A small servo motor has a plain 1.5 mm shaft and gives 16 mN m at stall and 18,800 rpm free. Its pinion must turn a 51-tooth wheel of module 0.3 and profile shift −0.5 on an axis 9 mm away, at 5.67:1; measured from the motor's front face, the wheel lies between 2.45 and 3.15 mm, the motor's nose ends at 1 mm and its shaft at 3.4 mm, and the chamber round the pinion is 4.2 mm across and closed at 3.6 mm. It runs in grease, we need 20,000 a year, and the shop can't grind or lap such a small piece after hardening.

The ratio gives 9 teeth. So few would be badly undercut, so they have a shift of +0.5, which also matches the wheel's −0.5. The tips are turned down to 3.5 mm, because at full height they would come out too narrow.

The tooth force is only 16 / 1.35 = 12 N. That allows 42CrMo4 bar that is sold tempered: there is no hardening afterwards to move the bore. The teeth are hobbed.

A plain shaft leaves a press fit as the simplest drive. A round broach sizes the bore 0.015 mm under the shaft, which should hold about ten times the motor's torque; a slip test will confirm it. The wall under the tooth roots is just under 0.4 mm. The fit takes it past its yield point: if it stayed elastic, the steel at the bore would bear 206,000 × 0.015 / 1.5 = 2,060 MPa, and it yields at about 900. It stretches by under 1%, where this steel bears some 10% before it breaks. The yielded wall still presses on the shaft with about 900 × ln(2.25 / 1.485) = 370 MPa, which at a friction of 0.1 holds some 250 mN m, so the ten times stands. A pinion that has been pulled off is not pressed on again.

The wheel is 0.7 mm thick, but the pinion is 2 mm long, for grip on the shaft. A 0.1 mm chamfer at one end leads the shaft in.

The model, in CadQuery:

```python
"""Motor pinion, with z = 0 on its chamfered end, which faces the motor and lies 1.4 mm from the motor's front face.
A press fit on the plain shaft, which should hold about ten times the motor's torque."""

import math
import cadquery as cq


class Teeth:
    def __init__(self, module, count, shift, tip_d, backlash):
        self.module = module
        self.count = count
        self.shift = shift
        self.tip_d = tip_d
        self.backlash = backlash


PINION_THIN = 0.02
MOTOR_PINION = Teeth(0.3, 9, 0.5, 3.5, PINION_THIN)
PRESSURE_ANGLE = 20


def pitch_r(teeth):
    return teeth.module * teeth.count / 2


def tip_r(teeth):
    return teeth.tip_d / 2


def root_r(teeth):
    return pitch_r(teeth) - teeth.module * (1.25 - teeth.shift)


BORE_LEAD = 0.1
MOTOR_PINION_L = 2
PINION_PRESS = 0.015
MOTOR_SHAFT_D = 1.5


def flank(teeth, outer, steps=4):
    """One involute flank of the gap that follows the tooth on +x, as (radius, degrees from the gap's middle)."""
    pressure = math.radians(PRESSURE_ANGLE)
    base = pitch_r(teeth) * math.cos(pressure)
    half_tooth = (teeth.module * (math.pi / 2 + 2 * teeth.shift * math.tan(pressure)) - teeth.backlash) / (2 * pitch_r(teeth))
    first, last = (math.sqrt(max(r / base, 1) ** 2 - 1) for r in (root_r(teeth), outer))
    rolls = [first + (last - first) * k / steps for k in range(steps + 1)]
    return [(base * math.hypot(1, t), math.degrees(math.pi / teeth.count - half_tooth - math.tan(pressure) + pressure + t - math.atan(t))) for t in rolls]


def polar(r, angle):
    return r * math.cos(math.radians(angle)), r * math.sin(math.radians(angle))


def tooth_gaps(teeth, length):
    """All the gaps of a gear that has a tooth on +x."""
    outer, root = tip_r(teeth) + teeth.module / 20, root_r(teeth)
    points = flank(teeth, outer)
    side = [polar(r, angle) for r, angle in points]
    other_side = [(x, -y) for x, y in reversed(side)]
    foot = polar(root, points[0][1])
    gap = (
        cq.Workplane("XY")
        .moveTo(*foot)
        .lineTo(*side[0])
        .spline(side[1:], includeCurrent=True)
        .lineTo(outer + teeth.module, 0)
        .lineTo(*other_side[0])
        .spline(other_side[1:], includeCurrent=True)
        .lineTo(foot[0], -foot[1])
        .threePointArc((root, 0), foot)
        .close()
        .extrude(length)
        .val()
    )
    return (
        cq.Workplane("XY")
        .polarArray(0, 180 / teeth.count, 360, teeth.count)
        .eachpoint(lambda loc: gap.moved(loc))
    )


bore = (MOTOR_SHAFT_D - PINION_PRESS) / 2
result = (
    cq.Workplane("XY")
    .circle(tip_r(MOTOR_PINION))
    .circle(bore)
    .extrude(MOTOR_PINION_L)
    .faces("<Z")
    .edges(cq.selectors.RadiusNthSelector(0))
    .chamfer(BORE_LEAD)
    .cut(tooth_gaps(MOTOR_PINION, MOTOR_PINION_L))
)
```
